Three of these stand between a mast's top plate and a lidar, and lift it clear of the cover below.

- Distance from the plate's upper face to the lidar's base: 36 mm.
- One M4 screw runs up through the plate and each spacer into the lidar. The three are spread evenly on an 88 mm circle.
- The lidar's base is 103 mm in diameter, and nothing may stand out past it.
- The screws clamp with about 2,500 N each. The lidar weighs 0.83 kg.
- It must stand level within 0.2°.
- Outdoors, but under a cover.
- 600 a year.

The screw does the holding, so the spacer only has to keep a length under pressure. A piece of aluminium tube, 10 mm outside with a 5 mm bore, is enough. Its ring of 59 mm² takes the 2,500 N at 42 MPa. The bore passes the M4 screw freely, and the outside ends 2.5 mm within the edge of the lidar's base.

Level depends on equal lengths. Measured across the three supports the base is 66 mm deep, so a difference of 0.2 mm tilts the lidar by 0.17°. The pieces are therefore sawn to 36 mm against one fixed stop, then tumbled so that no burr lifts an end. Aluminium needs no coating here, and a coat would only add to the error.

The part in FreeCAD (millimetres):

```python
"""Lidar spacer."""

import FreeCAD as App
import Part
from FreeCAD import Vector

MAST_PLATE_Z = 1432
LIDAR_Z = 1474
SMALL_TUBE = (10, 2.5)


def pipe(d, wall, length):
    outer = Part.makeCylinder(d / 2, length)
    inner = Part.makeCylinder(d / 2 - wall, length)
    return outer.cut(inner)


result = pipe(*SMALL_TUBE, LIDAR_Z - MAST_PLATE_Z - 6)
Part.show(result)
```
